We need a barrier between the windings of a flooded motor and the water in its running gap. It must also hold liquid epoxy while the windings are potted, with the motor standing on its front end.

Take the shoulder on the motor base as zero. The base has a seat 40.1 mm across and 2.5 mm long there. The stator core is 40 mm across and runs from 12 to 52 mm; its coils end at 56 mm and must be covered. The bearing tube's open end is at 58.5 mm, and no resin may run into it. Outside, a magnet bell of 42.3 mm bore turns at up to 3,000 rpm, in water that carries sand.

The motor's alternating field passes through this part, and so do up to 150 W of heat. 150 a year.

The field rules out a metal tube, which would carry eddy currents and heat up. I use wound phenolic laminate tube, cut to length wet on a mandrel; nothing else needs machining.

The tube is 41 mm outside with a 0.4 mm wall. Its 40.2 mm bore leaves 0.05 mm all round for glue on the seat and 0.1 mm over the core. Outside, 0.65 mm remains to the bell for water and fine grit.

The thin wall also lets heat out, mainly over the core's 40 mm: 150 W over about 5,100 mm² there, at 0.3 W/(m K), adds roughly 39 K across it.

At 57.5 mm long it ends 1 mm short of the bearing tube. Its rim sets the resin's level, so surplus spills over the outside before it can reach the bearing, and the coil ends are still covered by 1.5 mm.

CAD program (CadQuery, mm):

```python
"""Stator sleeve. Bonded on the base, it is the mould for the potting, and stays as water barrier and wear face."""

import cadquery as cq

BASE_T = 9.5
TUBE_END = 68
SLEEVE_D, SLEEVE_WALL, SLEEVE_SHORT = 41, 0.4, 1  # it ends short of the tube, and sets the resin's level
SLEEVE_BORE, SLEEVE_L = SLEEVE_D - 2 * SLEEVE_WALL, TUBE_END - SLEEVE_SHORT - BASE_T

result = cq.Workplane("XY").circle(SLEEVE_D / 2).circle(SLEEVE_BORE / 2).extrude(SLEEVE_L)
```
